This block is the cylinder of a pneumatic gripper and bolts it to a robot. Positions in mm from the centre of the mounting face, depths below it.
- Adapter plate: M5 screws at (±21, ±13.5); 8 mm sleeves at (−21, −13.5) and (21, 13.5); 4 mm pins at (±21, 0).
- Piston: oval, 29.6×23.6, corners 10.8, with a rubber seal; its 10.4 mm crown stops at depth 2.5, pressing with up to 515 N; travel 7.15.
- Lower body: 52×36, end seats at depth 18; between them a saddle 33 wide, floor at 23.1. M3×25 screws at (±10.6, ±15).
- Air sleeves, 3 mm, rising from the saddle at (−13.5, −11), to feed above the piston, and (13.5, 11), from a top port.
- Gasket on the saddle: outside 32.6×26.8, 1.05 wide.
- Switches, 4 mm round, at (±2.5, −16.1); M8 switches pass at x ±29.
- Air at 6.5 bar.
- 3,000 a year.

An oval piston needs a milled bore, so I cut the whole block from 7075-T6 bar and hard anodise it for the seal to run on. The bore is 30 × 24 mm with 11 mm corners, which leaves 0.2 mm round the piston. A 30 degree lead-in guides the seal in.

The roof is 2.5 mm thick. The crown's 515 N in its middle is the heaviest load. As a strip 24 mm long and 24 mm wide, clamped at both ends, it sees 515 × 24 / 8 / (24 × 2.5² / 6) = 62 MPa. The wall to the switch slots is 2 mm.

With the crown on the roof, air still has to get over the piston. A recess under one corner of the roof joins the left riser to the bore, and a shallow duct links it to a plugged M3 port on top.

The tongue is 32.6 mm wide and ends 0.2 mm above the saddle's floor, so the ends seat first and fix the gasket's squeeze.

The model, in build123d:

```python
"""Spring housing. The origin is the middle of the mounting face."""

from math import radians, tan
from build123d import *

BODY_W = 36
HEIGHT = 57
CYLINDER_L = 52
DECK_Z = 33.9
JOINT_Z = 39
TONGUE_W, SEAM = 32.6, 0.2
EDGE, LEAD = 0.2, 0.3
DRILL_ANGLE = 140
PITCH = {2: 0.4, 2.5: 0.45, 3: 0.5, 4: 0.7, 5: 0.8}
REAM_STOCK, REAM_RUNOUT = 0.2, 0.5
BORE, ROOF_T = (30, 24, 11), 2.5  # length, width and corner of the oval
BORE_LEAD = 0.6  # 30 degree lead-in for the piston seal
CAP_H = HEIGHT - JOINT_Z
TONGUE_H = HEIGHT - DECK_Z - SEAM
MOUNT_X, MOUNT_Y = 21, 13.5
SLEEVE_SPOTS = [(-MOUNT_X, -MOUNT_Y), (MOUNT_X, MOUNT_Y)]
PLAIN_SPOTS = [(MOUNT_X, -MOUNT_Y), (-MOUNT_X, MOUNT_Y)]
MOUNT_SPOTS = SLEEVE_SPOTS + PLAIN_SPOTS
MOUNT_THREAD_D = 5
MOUNT_HOLE_D = 4.2
MOUNT_SEAT_D = 8
MOUNT_SEAT_H = 3
MOUNT_THREAD_H = 12
DOWEL_SPOTS, DOWEL_D = [(-MOUNT_X, 0), (MOUNT_X, 0)], 4
DOWEL_H = 6
SCREW_X, SCREW_Y, SCREW_POCKET_W, SCREW_POCKET_H = 10.6, 15, 6, 4
SCREW_SPOTS = [(i * SCREW_X, j * SCREW_Y) for i, j in ((-1, -1), (1, -1), (1, 1), (-1, 1))]
SCREW_HOLE_D = 3.4
RISER_X = 13.5
RISER_Y = 10.5
DIRECT_A, DIRECT_B = (-RISER_X, RISER_Y), (RISER_X, RISER_Y)
GUIDE_Y, RISER_D = 11, 2
RISER_A, RISER_B = (-RISER_X, -GUIDE_Y), (RISER_X, GUIDE_Y)
DIRECT_THREAD = (3, 4.2, 5.2)
RISER_DEPTHS = (TONGUE_H - ROOF_T, TONGUE_H - DIRECT_THREAD[1] - 0.5)  # in the spring housing: to the roof, and to the right direct port
RECESS_X, RECESS_Y, RECESS_D, RECESS_H = 11, 5.2, 12, 1.8  # this opens the left riser to the bore
DUCT_H = 1  # from the left direct port, passing under its plug, to the recess
GUIDE_SPOTS = [RISER_A, RISER_B]
GUIDE_D = 3
GUIDE_SEAT_H = 2.7
SLOT_XS = (-2.5, 2.5)
SLOT_Y = -16.1
SLOT_D = 4.2
SLOT_MOUTH = 3.4
SLOT_SPOTS = [(x, SLOT_Y) for x in SLOT_XS]
SENSOR_X = 29
FLUTE_D = 11
SENSOR_SPOTS = [(-SENSOR_X, 0), (SENSOR_X, 0)]
HANGING = (Align.CENTER, Align.CENTER, Align.MAX)


def above(z):
    return Plane.XY.offset(z)


def below(z):
    return Plane((0, 0, z), x_dir=(1, 0, 0), z_dir=(0, 0, -1))


def point_length(d):
    return d / 2 / tan(radians(DRILL_ANGLE / 2))


def holes(face, spots, *steps, lead=0.0, flat=False):
    """Stepped holes into a face. Each step is (diameter, depth); the last ends in a drill's point unless flat."""
    mouth = steps[0][0] / 2
    outline, top = [(0, 0)] + ([(mouth + lead, 0)] if lead else []), lead
    for d, depth in steps:
        outline += [(d / 2, -top), (d / 2, -depth)]
        top = depth
    outline.append((0, -top - (0 if flat else point_length(steps[-1][0]))))
    with BuildPart(mode=Mode.PRIVATE) as cutter:
        with BuildSketch(Plane.XZ):
            Polygon(*outline, align=None)
        revolve(axis=Axis.Z)
    with Locations(*[face.location * Pos(*spot) for spot in spots]):
        add(cutter.part, mode=Mode.SUBTRACT)


def tapped(face, spots, thread, lead=EDGE):
    size, tapped_depth, drilled_depth = thread
    holes(face, spots, (size, tapped_depth), (size - PITCH[size], drilled_depth), lead=lead)


def reamed(face, spots, d, depth, lead=LEAD):
    holes(face, spots, (d, depth), (d - REAM_STOCK, depth + REAM_RUNOUT), lead=lead)


def grown(oval, by):
    """Length, width and corner of a rounded rectangle, so much larger all round."""
    length, width, corner = oval
    return length + 2 * by, width + 2 * by, corner + by


def mounting_face(pockets=True):
    with BuildSketch(mode=Mode.PRIVATE) as face:
        Rectangle(CYLINDER_L, BODY_W)
        with Locations(*SLOT_SPOTS):
            Circle(SLOT_D / 2, mode=Mode.SUBTRACT)
            Rectangle(SLOT_MOUTH, SLOT_D, align=(Align.CENTER, Align.MAX), mode=Mode.SUBTRACT)
        with Locations(*SENSOR_SPOTS):
            Circle(FLUTE_D / 2, mode=Mode.SUBTRACT)
        if pockets:
            with GridLocations(2 * SCREW_X, BODY_W, 2, 2):
                SlotCenterToCenter(BODY_W - 2 * SCREW_Y, SCREW_POCKET_W, rotation=90, mode=Mode.SUBTRACT)
    return face.sketch


with BuildPart() as cap:
    # Block with sensor slots, cable flutes, screw pockets and tongue
    extrude(mounting_face(), amount=-SCREW_POCKET_H)
    with BuildSketch(above(-TONGUE_H)):
        add(mounting_face(pockets=False))
    extrude(amount=TONGUE_H - SCREW_POCKET_H)
    chamfer(cap.edges().group_by(Axis.Z)[-1], EDGE)
    with BuildSketch(above(-TONGUE_H)):
        Rectangle(CYLINDER_L, BODY_W)
        Rectangle(TONGUE_W, BODY_W, mode=Mode.SUBTRACT)
    extrude(amount=TONGUE_H - CAP_H, mode=Mode.SUBTRACT)

    # Oval bore, with the recess and duct under the roof that let the opening air in
    with BuildSketch(above(-TONGUE_H)):
        RectangleRounded(*BORE)
    extrude(amount=TONGUE_H - ROOF_T, mode=Mode.SUBTRACT)
    with BuildSketch(above(-TONGUE_H)):
        RectangleRounded(*grown(BORE, BORE_LEAD * tan(radians(30))))
    extrude(amount=2 * BORE_LEAD, taper=30, mode=Mode.SUBTRACT)
    with Locations((-RECESS_X, -RECESS_Y, -ROOF_T)):
        Cylinder(RECESS_D / 2, RECESS_H, align=HANGING, mode=Mode.SUBTRACT)
    with BuildSketch(above(-ROOF_T - RECESS_H)):
        with Locations((-RECESS_X, 0)):
            SlotCenterToCenter(2 * RECESS_Y, RECESS_D, rotation=90)
    extrude(amount=DUCT_H, mode=Mode.SUBTRACT)

    # Air drillings
    from_below = [(x, -y) for x, y in GUIDE_SPOTS]
    reamed(below(-TONGUE_H), from_below, GUIDE_D, GUIDE_SEAT_H)
    for spot, depth in zip(from_below, RISER_DEPTHS):
        holes(below(-TONGUE_H), [spot], (RISER_D, depth))
    tapped(Plane.XY, [DIRECT_A, DIRECT_B], DIRECT_THREAD)

    # Screw holes and the mounting pattern
    holes(Plane.XY, SCREW_SPOTS, (SCREW_HOLE_D, TONGUE_H))
    holes(Plane.XY, MOUNT_SPOTS, (MOUNT_THREAD_D, MOUNT_THREAD_H), (MOUNT_HOLE_D, CAP_H), lead=LEAD)
    holes(Plane.XY, SLEEVE_SPOTS, (MOUNT_SEAT_D, MOUNT_SEAT_H), lead=EDGE, flat=True)
    reamed(Plane.XY, DOWEL_SPOTS, DOWEL_D, DOWEL_H, lead=EDGE)

result = cap.part
```
